The body tray of a folding quadcopter, flown outdoors at -10 to 50 °C (400 a year), is measured in mm from the centre of its underside, x left, y aft. Between it and a flat deck 27 up stand four arm brackets 25 high and 28 wide, pinned at (±96, ±123) at 39° to x, each with M2.5 screws 12 and 33.5 inboard of the pin, ±10 across, a Ø9 lock knob under the floor that slides from 23 to 27.6 inboard, and a level load of 600 N. Below hang two legs (M3 at ±58.5 and ±73.5, ±13; 550 N a screw), battery bay (M3 at ±55; -26, 36, 90), camera shoe (M2.5 at ±5.5; -114, -93), battery plug (M2.5 at ±14, -48), latch (Ø8 at 0, 118.6, with a Ø10 body on the floor and a knob behind the rear wall, 16.8 up, that lifts 3.8) and antennas (M6 at ±63, -42), inside lie a power board (±36; -102, -26) and a fan-cooled radio (±26.5; 40.5, 83.5), both on 2.2 tapping screws, wired across and down through the floor to plug and shoe, and the canopy's M3 screws rise at (±64, ±62).

So many fixing points in one floor suit a moulding, and PA6-GF30 is stiff enough to carry them. Everything draws straight up, with 0.6° on the walls, so the mould needs no slides.

The floor is 2 mm thick, which fills the 27 mm under the deck beside the 25 mm brackets. A tongue of floor runs under each bracket, and the walls stop short of the corners to let the arms out. The side walls end at y ±88 and the front and rear walls at x ±72, which leaves 0.6 mm even at the 1 mm coves at their feet. If they ended 2 mm later, the side walls would run 0.07 mm into the brackets, the front and rear walls would clear them by only 0.1 mm, and the coves would lie under the brackets' edges. The ribs on the front and rear walls have a pitch of 17.75 mm, which puts the outermost at x ±71; at 18 mm, half of each would stand past the wall's end. Each bracket's 600 N spreads over four screws: 150 N on 2.5 × 2 mm is 30 MPa.

The legs pull hardest, so two cross ribs of full height, 2.6 mm thick, run through their screw rows at y ±13. Notches in their top edges, 14 mm wide at the bottom, let the wiring across. Leg and bay screws enter M3 inserts in bosses that reach 9 mm above the underside.

The boards stand on posts 6 mm high, which leaves air below. Twelve slots under the power board let air in, and twelve beside the radio let it out. The canopy's posts are hollow from below, so their screws can be short.

The latch's Ø10 body reaches y 123.6, but the cove of the rear wall starts at 122.8. On it the latch would stand 0.4 mm high and push up the deck, which leaves it only 0.1 mm. So the cove is left out for 5 mm each side of the latch's middle, and the body stands flat on the floor, 0.2 mm from the wall.

CAD program (build123d, mm):

```python
"""Tub."""

import math
from build123d import *

DIAGONAL = 680
ROTOR_XY = DIAGONAL / 2 / math.sqrt(2)
ARM_Z, ARM_ANGLE, ARM_REACH = 261, 39, 186  # tube axis above the ground, not above the tub (only the plan counts here); heading from the x axis; fold pin to motor
PIN_DROP = 12  # the fold pin lies below the tube, so that thrust closes the hinge
CORNERS = {"front left": (1, -1), "rear left": (1, 1), "rear right": (-1, 1), "front right": (-1, -1)}
FREE = {2: 2.3, 2.5: 2.8, 3: 3.4}  # clearance holes
PILOT = 1.8
INSERT_D = 4
DRAFT = 1
TUB_H = 27
FLOOR = 2
TUB_X, TUB_Y, TUB_WALL, TUB_LEDGE = 79, 126, 2.2, 3
FRONT_WALL_X, SIDE_WALL_Y = 72, 88  # where the walls end, clear of the arm brackets
RIB_PITCH, RIB_W, COVE = 17.75, 1.6, 1  # the cove rounds the foot of each wall
BULKHEAD_Y, BULKHEAD_T = 13, 2.6  # two cross ribs of full height carry the legs, and part cool air from warm
NOTCH_X, NOTCH_W, NOTCH_DEPTH = (-56, 0, 56), 14, 3.5  # where the harness crosses them
AIR_SLOT, INLETS = (17, 2.5), [(s * x, -68) for s in (1, -1) for x in range(15, 41, 5)]
OUTLETS = [(s * 65, y) for s in (1, -1) for y in (44, 48.5, 53, 71, 75.5, 80)]
LEG_BOLTS = [(x, y) for x in (-8.5, 6.5) for y in (-BULKHEAD_Y, BULKHEAD_Y)]
BAY_BOLTS = [(s * 55, y) for s in (1, -1) for y in (-26, 36, 90)]
CANOPY_BOLTS = [(s * 64, t * 62) for s in (1, -1) for t in (1, -1)]
POST_FLOOR, BOSS_H, BOARD_POST_H = 3, 9, 8
ROD_AT = (63, -42)
PLUG_Y = -48
PLUG_BOLT_X = 14
LEAD_X = 5.5
LATCH_Y = 118.6
LATCH_SPIGOT = 8
CLEVIS_BACK = -38
CLEVIS_W = 28
KNUCKLE = 7
CLEVIS_FOOT_BOLTS = [(x, s * 10) for x in (-33.5, -12) for s in (1, -1)]
BOLT_TRAVEL = 3.8
KNOB_AT = 16
TAKE_UP = 0.8
KNOB_D = 9
KNOB_NECK = 4
BOLT_SEAT = -KNUCKLE - TAKE_UP
KNOB_RUN = (BOLT_SEAT - KNOB_AT + (TAKE_UP - BOLT_TRAVEL) / 2, TAKE_UP + BOLT_TRAVEL)  # its middle, its length
STUD_D = 6
LEG_X = 67
BALL_AT = (0, -123, 137)
SHOE_Y = (-5, 39)
SHOE_BOLTS = [(s * 5.5, y) for s in (1, -1) for y in (9, 30)]
CONTACT_T = 5
CONTACT_Y = SHOE_Y[1] + CONTACT_T / 2
POWER_AT = (0, -64)
POWER_BOLTS = [(s * 36, t * 38) for s in (1, -1) for t in (1, -1)]
RADIO_AT = (0, 62)
RADIO_BOLTS = [(s * 26.5, t * 21.5) for s in (1, -1) for t in (1, -1)]
UP = (0, 0, 1)
DOWN = (0, 0, -1)
CUT = Mode.SUBTRACT


def level(points, z, x0=0, y0=0):
    return [(x0 + x, y0 + y, z) for x, y in points]


def heading(sx, sy):
    return math.degrees(math.atan2(sy * math.sin(math.radians(ARM_ANGLE)), sx * math.cos(math.radians(ARM_ANGLE))))


ARMS = [Pos(sx * ROTOR_XY, sy * ROTOR_XY, ARM_Z) * Rot(0, 0, heading(sx, sy)) for sx, sy in CORNERS.values()]
FOLDS = [arm * Pos(-ARM_REACH, 0, -PIN_DROP) for arm in ARMS]


def at_corners(points):
    """Where points of a clevis fall in the plan of the body."""
    return [tuple((fold * Pos(x, y)).position)[:2] for fold in FOLDS for x, y in points]


def spun(profile):
    return Solid.revolve(Face(Wire.make_polygon([(r, 0, z) for r, z in profile])), 360, Axis.Z)


def slab(x0, x1, y0, y1, z0, z1, r=0, taper=0, mode=Mode.ADD):
    """A block from z0 to z1, with round upright corners and draft."""
    with BuildSketch(Plane.XY.offset(z0)) as plan:
        with Locations(((x0 + x1) / 2, (y0 + y1) / 2)):
            RectangleRounded(abs(x1 - x0), abs(y1 - y0), r) if r else Rectangle(abs(x1 - x0), abs(y1 - y0))
    extrude(plan.sketch, z1 - z0, taper=taper, mode=mode)


def pattern(shape, points, along, mode):
    with Locations(*[Plane(p, z_dir=along).location for p in points]):
        add(shape, mode=mode)


def bosses(points, along, d, length, draft=0, mode=Mode.ADD):
    pattern(spun([(0, 0), (d / 2, 0), (d / 2 - length * math.tan(math.radians(draft)), length), (0, length)]), points, along, mode)


def holes(points, along, d, depth, lead=0):
    mouth = [(d / 2 + lead, 0), (d / 2, lead)] if lead else [(d / 2, 0)]
    pattern(spun([(0, 0), *mouth, (d / 2, depth), (0, depth)]), points, along, CUT)


def pilots(points, along, depth):
    """Drafted core holes for tapping screws."""
    bosses(points, along, PILOT + 0.1, depth, 0.6, CUT)


def side(y):
    """The plane across y, with x and z as its own axes; it faces -y."""
    return Plane.XZ.offset(-y)


LEG_INSERTS = [(s * (LEG_X + x), y) for s in (1, -1) for x, y in LEG_BOLTS]
SHOE_HOLES = [(x, BALL_AT[1] + y) for x, y in SHOE_BOLTS]
PLUG_HOLES = [(s * PLUG_BOLT_X, PLUG_Y) for s in (1, -1)]
ROD_HOLES = [(s * ROD_AT[0], ROD_AT[1]) for s in (1, -1)]
BOARD_POSTS = [(at[0] + x, at[1] + y) for at, bolts in ((POWER_AT, POWER_BOLTS), (RADIO_AT, RADIO_BOLTS)) for x, y in bolts]

wall_h = TUB_H - FLOOR
with BuildPart() as tub:
    with BuildSketch():  # floor, with a tongue under each clevis
        RectangleRounded(2 * (FRONT_WALL_X + 1), 2 * (TUB_Y + TUB_LEDGE), 1)
        Rectangle(2 * TUB_X, 2 * (SIDE_WALL_Y + 4))
        for sx, sy in CORNERS.values():
            with Locations(Pos(sx * ROTOR_XY, sy * ROTOR_XY) * Rot(0, 0, heading(sx, sy)) * Pos(-ARM_REACH - KNUCKLE - 0.3, 0)):
                Rectangle(-CLEVIS_BACK, CLEVIS_W, align=(Align.MAX, Align.CENTER))
    extrude(amount=FLOOR)
    for s in (1, -1):
        slab(-FRONT_WALL_X, FRONT_WALL_X, s * (TUB_Y - TUB_WALL), s * TUB_Y, FLOOR, TUB_H, taper=0.6)
        slab(s * (TUB_X - TUB_WALL), s * TUB_X, -SIDE_WALL_Y, SIDE_WALL_Y, FLOOR, TUB_H, taper=0.6)
        slab(-TUB_X + 1, TUB_X - 1, s * BULKHEAD_Y - BULKHEAD_T / 2, s * BULKHEAD_Y + BULKHEAD_T / 2, FLOOR, TUB_H, taper=0.6)
    inner = tub.edges().filter_by(lambda e: abs(e.center().X) < TUB_X - 1 and e.length > 20)
    feet = inner.filter_by_position(Axis.Z, FLOOR, FLOOR).filter_by(lambda e: abs(e.center().Y) < TUB_Y + 1 and (e % 0).X * (e % 0).Y == 0)
    corners = inner.filter_by_position(Axis.Z, FLOOR + 1, TUB_H - 1).filter_by_position(Axis.Y, -2 * BULKHEAD_Y, 2 * BULKHEAD_Y)
    fillet(feet.filter_by(lambda e: e.length > 100 or abs(e.center().Y) < SIDE_WALL_Y) + corners, COVE)
    slab(-5, 5, LATCH_Y, TUB_Y - TUB_WALL, FLOOR, FLOOR + COVE, mode=CUT)  # no cove at the latch, whose body stands on the floor
    for s in (1, -1):
        for x in (k * RIB_PITCH for k in (-4, -3, -2, -1, 1, 2, 3, 4)):
            slab(x - RIB_W / 2, x + RIB_W / 2, s * (TUB_Y - 1), s * (TUB_Y + TUB_LEDGE), FLOOR, TUB_H - 1, taper=0.6)
        for y in (-72, 72):  # floor ribs
            slab(s * 44 - 0.8, s * 44 + 0.8, math.copysign(BULKHEAD_Y, y), y + math.copysign(14, y), FLOOR, FLOOR + 5, taper=DRAFT)
    with BuildSketch(side(0)):  # the harness crosses the bulkheads
        with Locations(*[(x, TUB_H - NOTCH_DEPTH) for x in NOTCH_X]):
            Polygon((-NOTCH_W / 2, 0), (NOTCH_W / 2, 0), (NOTCH_W / 2 + 6, NOTCH_DEPTH), (-NOTCH_W / 2 - 6, NOTCH_DEPTH), align=None)
    extrude(amount=BULKHEAD_Y + 2, both=True, mode=CUT)
    with BuildSketch(side(TUB_Y + 1)):  # notch for the battery latch's knob
        sill = TAKE_UP + KNOB_AT - KNOB_NECK
        Polygon((-2.4, sill), (2.4, sill), (3.3, TUB_H), (-3.3, TUB_H), align=None)
    extrude(amount=TUB_WALL + 2, mode=CUT)
    bosses(level(LEG_INSERTS + BAY_BOLTS, FLOOR), UP, 8, BOSS_H - FLOOR, DRAFT)
    holes(level(LEG_INSERTS + BAY_BOLTS, 0), UP, INSERT_D, BOSS_H - FLOOR)
    bosses(level(CANOPY_BOLTS, FLOOR), UP, 11, wall_h, 0.6)
    bosses(level(CANOPY_BOLTS, 0), UP, 7.2, TUB_H - POST_FLOOR, 0.6, CUT)
    holes(level(CANOPY_BOLTS, TUB_H), DOWN, FREE[3], POST_FLOOR)
    bosses(level(BOARD_POSTS, FLOOR), UP, 5, BOARD_POST_H - FLOOR, DRAFT)
    pilots(level(BOARD_POSTS, BOARD_POST_H), DOWN, BOARD_POST_H - FLOOR)
    holes(level(at_corners(CLEVIS_FOOT_BOLTS) + SHOE_HOLES + PLUG_HOLES, 0), UP, FREE[2.5], FLOOR)
    holes(level(ROD_HOLES, 0), UP, STUD_D + 0.3, FLOOR)
    holes([(0, LATCH_Y, 0)], UP, LATCH_SPIGOT + 0.1, FLOOR)
    with BuildSketch():  # slots that pass the arm locks' knobs, wire ways, and vents
        for corner, at in zip(CORNERS.values(), at_corners([(KNOB_RUN[0], 0)])):
            with Locations(at):
                SlotCenterToCenter(KNOB_RUN[1], KNOB_D + 0.8, rotation=heading(*corner))
        with Locations((0, BALL_AT[1] + CONTACT_Y)):
            SlotOverall(13, 6)
        with Locations((0, PLUG_Y)):
            SlotCenterToCenter(2 * LEAD_X, 7)
        with Locations(*INLETS):
            SlotOverall(*AIR_SLOT, rotation=90)
        with Locations(*OUTLETS):
            SlotOverall(*AIR_SLOT)
    extrude(amount=FLOOR, mode=CUT)

result = tub.part
```
